A robot vacuum's roller flicks dirt backward. Right behind it we need a flexible blade that closes the gap to the floor and guides the dirt up into the suction mouth.

It sits in a slot in the roller's guard. Measure from the slot's middle, at the guard's underside, which is 6 mm above the floor. The slot is 146 mm long and 2 mm wide, and goes through a 4 mm thick plate. Above the plate there are 2.4 mm of room. The mouth's rear edge lies 3.4 mm forward of the slot. The roller's bristles sweep a radius of 20.5 mm about an axis 25 mm forward and 13.5 mm up. Two wires, 1.2 mm thick, cross the mouth 21.5 mm to each side of the middle. Their centre lines come down 5.5 mm forward of the slot, bend forward with a radius of 1.4 mm, and run on 1.4 mm below the guard's underside.

The blade slides over hard floors, bends over door strips, and should be replaceable. 50,000 a year.

The section is the same over the whole length, so this is an extruded profile cut to 145.6 mm, which leaves 0.2 mm at each end of the slot. TPE is soft enough to fold under a door strip and spring back.

The foot is 1.96 mm thick and fills the slot. Above the plate it widens to 3.2 mm, a barb of about 0.6 mm on each side. It tapers to 1.4 mm at the top, so it can be pushed in from below, and stands 1.9 mm above the plate, within the 2.4 mm there. Barb and shoulder hold the plate between them with 0.1 mm of play.

The lip leans forward and down at about 45 degrees, starting at the mouth's rear edge, so dirt meets a slope and not a step. It thins to 1 mm at the tip and ends 0.15 mm above the floor as drawn, close enough to stop crumbs. The extruded lip and the moulded parts that carry it vary by more than that, so some blades will brush the floor; the lip is soft enough to give way. The lip stays about 4 mm clear of the bristles, and 0.4 mm clear of the wires' bends, where a touch does a soft lip no harm.

CAD program (FreeCAD, mm):

```python
"""Guard blade, where it sits in the robot: z = 0 is the floor and +y is forward. The slot's middle, at the guard's underside, lies at y = -44, z = 6."""

import FreeCAD as App
import Part
from FreeCAD import Vector

UNDER_Z = 10
GUARD_Z = 6
BLADE_Y = -44
BLADE_L = 146
BLADE_FOOT = [(0.7, 11.9), (1.6, 10.5), (1.6, UNDER_Z + 0.05), (0.98, UNDER_Z + 0.05), (0.98, GUARD_Z - 0.05)]  # barbed
BLADE_LIP = [(-1.6, GUARD_Z - 0.05), (-1.6, 5.1), (1.8, 4.9), (7.7, 0.15), (8.4, 0.9), (3.6, GUARD_Z - 0.05)]
BLADE = [(BLADE_Y + y, z) for y, z in [*[(-y, z) for y, z in BLADE_FOOT], *BLADE_LIP, *BLADE_FOOT[::-1]]]


def prism(points, x0, x1):
    """An outline in (y, z) extruded from x0 to x1."""
    corners = [Vector(x0, y, z) for y, z in points]
    face = Part.Face(Part.makePolygon([*corners, corners[0]]))
    return face.extrude(Vector(x1 - x0, 0, 0))


blade = prism(BLADE, 0.2 - BLADE_L / 2, BLADE_L / 2 - 0.2)

result = blade
Part.show(result)
```
